A clear acrylic canopy with cameras and rangefinders stands on a 3 mm polycarbonate floor, and both together weigh about 6 kg. In the middle of each of its four sides, something must join the 3 mm upright skirt to the floor so that the canopy can be taken off for access: two M4 × 12 screws come up through the floor at each place, 40 mm apart and 8 mm inside the skirt. It is used on land only, should not spoil the view, and is needed eight times a year.

The skirt is too thin to take a screw in its edge, so a small block inside it carries the threads. I make it from clear acrylic like the skirt, because the two can then be joined with solvent cement and the block hardly shows.

It is laser-cut from 12 mm sheet, 60 × 16 mm, and then drilled and tapped. Before it is cemented it is annealed for four hours at 80 °C and cooled slowly, because the face that meets the skirt is a laser-cut edge, and the solvent would craze it while the cut's stresses are still in it. After the 3 mm floor, each M4 screw has 9 mm of thread, which acrylic needs because it is weak and brittle. The 16 mm width puts the threads in the middle of the block, with 6 mm of material on either side.

The length leaves 8 mm of material beyond each screw. It also gives a cemented face of 60 × 12 = 720 mm². If the whole 6 kg hung on four such blocks, each would carry 15 N, or 0.02 MPa in the joint.

CAD program (CadQuery, mm):

```python
"""Canopy cleat."""

import cadquery as cq

CLEAT_L, CLEAT_W, CLEAT_H, CLEAT_SCREWS = 60, 16, 12, 40


def pair(span):
    return (-span / 2, span / 2)


result = (
    cq.Workplane("XY")
    .box(CLEAT_W, CLEAT_L, CLEAT_H, centered=(True, True, False))
    .faces(">Z")
    .workplane()
    .pushPoints([(0, y) for y in pair(CLEAT_SCREWS)])
    .hole(4)
)
```
